- Couples a servo's output gear to the position sensor below it. Any play here becomes an error in the angle.
- Gear side: a pocket 3.2 x 3.6 mm with 0.7 mm corners, open downward, 9.2 mm deep. Its inner 2 mm are straight; the rest widens by half a degree a side. It must hold the part for good.
- Sensor side: a brass blade, 1.5 mm thick, with flats 2.6 mm wide and edges bevelled 0.3 mm at the end. It enters the pocket's mouth by 2.8 mm, from below, at assembly.
- Torque to turn the sensor: 2 N mm at most, over ±90°.
- Surroundings: greased gears, -10 to 40 °C.
- 100,000 a year.

Zero play with an easy push-on asks for a spring, so the part is a fork moulded in acetal, which flexes and stands grease. Its 2 mm head is 0.04 mm larger than the pocket and is pressed into the straight end.

Two jaws, 7 mm long and about 1 mm thick, hang from the head. The slot between them is 1.1 mm at the root and opens to 1.2 mm at the tips by draft, so the 1.5 mm blade spreads each jaw by about 0.15 mm. That takes about 2.4 N a jaw. On flats 2.6 mm wide it holds 2.4 x 2.6 = 6.2 N mm when new before the blade can rock, against the 2 needed. The jaws stay bent for life, and acetal slackens over the years to about half its force. That leaves 3.1 N mm, still enough; the blade would rock only below a third.

The jaws stand 0.25 mm clear of the pocket's walls at the root, which leaves them room to spread. Bevels inside the tips lead the blade in.

The model, in FreeCAD:

```python
"""Potentiometer key. The tips of its jaws are z = 0; its head is pressed into the output gear"""

import math
import FreeCAD as App
import Part
from FreeCAD import Vector

DRAFT, LEAD_IN = 0.5, 0.3
KEY_W, KEY_T, KEY_R, KEY_L, KEY_HEAD = 3.2, 3.6, 0.7, 9, 2
KEY_PRESS = 0.04
JAW_ROOM = 0.25
JAW_GRIP = 0.4
POT_BLADE_T = 1.5


def jaw_plan(z, inset=0):
    """The outline of the jaw on the +y side, with its two outer corners rounded."""
    x = KEY_W / 2 - JAW_ROOM - inset
    y_in = (POT_BLADE_T - JAW_GRIP) / 2 + inset
    y_out = KEY_T / 2 - JAW_ROOM - inset
    r = KEY_R - JAW_ROOM - inset
    k = r * (1 - math.sqrt(0.5))
    a, b = Vector(-x, y_in, z), Vector(x, y_in, z)
    c, d = Vector(x, y_out - r, z), Vector(x - r, y_out, z)
    e, f = Vector(-x + r, y_out, z), Vector(-x, y_out - r, z)
    return Part.Wire([
        Part.LineSegment(a, b).toShape(),
        Part.LineSegment(b, c).toShape(),
        Part.Arc(c, Vector(x - k, y_out - k, z), d).toShape(),
        Part.LineSegment(d, e).toShape(),
        Part.Arc(e, Vector(-x + k, y_out - k, z), f).toShape(),
        Part.LineSegment(f, a).toShape(),
    ])


jaw_l = KEY_L - KEY_HEAD

head_w, head_t = KEY_W + KEY_PRESS, KEY_T + KEY_PRESS
key = Part.makeBox(head_w, head_t, KEY_HEAD, Vector(-head_w / 2, -head_t / 2, jaw_l))
upright = [e for e in key.Edges if abs(e.CenterOfMass.z - (jaw_l + KEY_HEAD / 2)) < 1e-4]
key = key.makeFillet(KEY_R + KEY_PRESS / 2, upright)
key = key.makeChamfer(LEAD_IN, [e for e in key.Edges if e.CenterOfMass.z > KEY_L - 1e-4])

# the jaws narrow by the draft towards their tips
jaw = Part.makeLoft([jaw_plan(0, jaw_l * math.tan(math.radians(DRAFT))), jaw_plan(jaw_l)], True, True)
key = key.fuse([jaw, jaw.rotated(Vector(0, 0, 0), Vector(0, 0, 1), 180)]).removeSplitter()

blade_edges = [e for e in key.Edges
               if abs(e.CenterOfMass.z) < 1e-4 and abs(e.CenterOfMass.y) < POT_BLADE_T / 2]
key = key.makeChamfer(LEAD_IN, blade_edges)

result = key
Part.show(result)
```
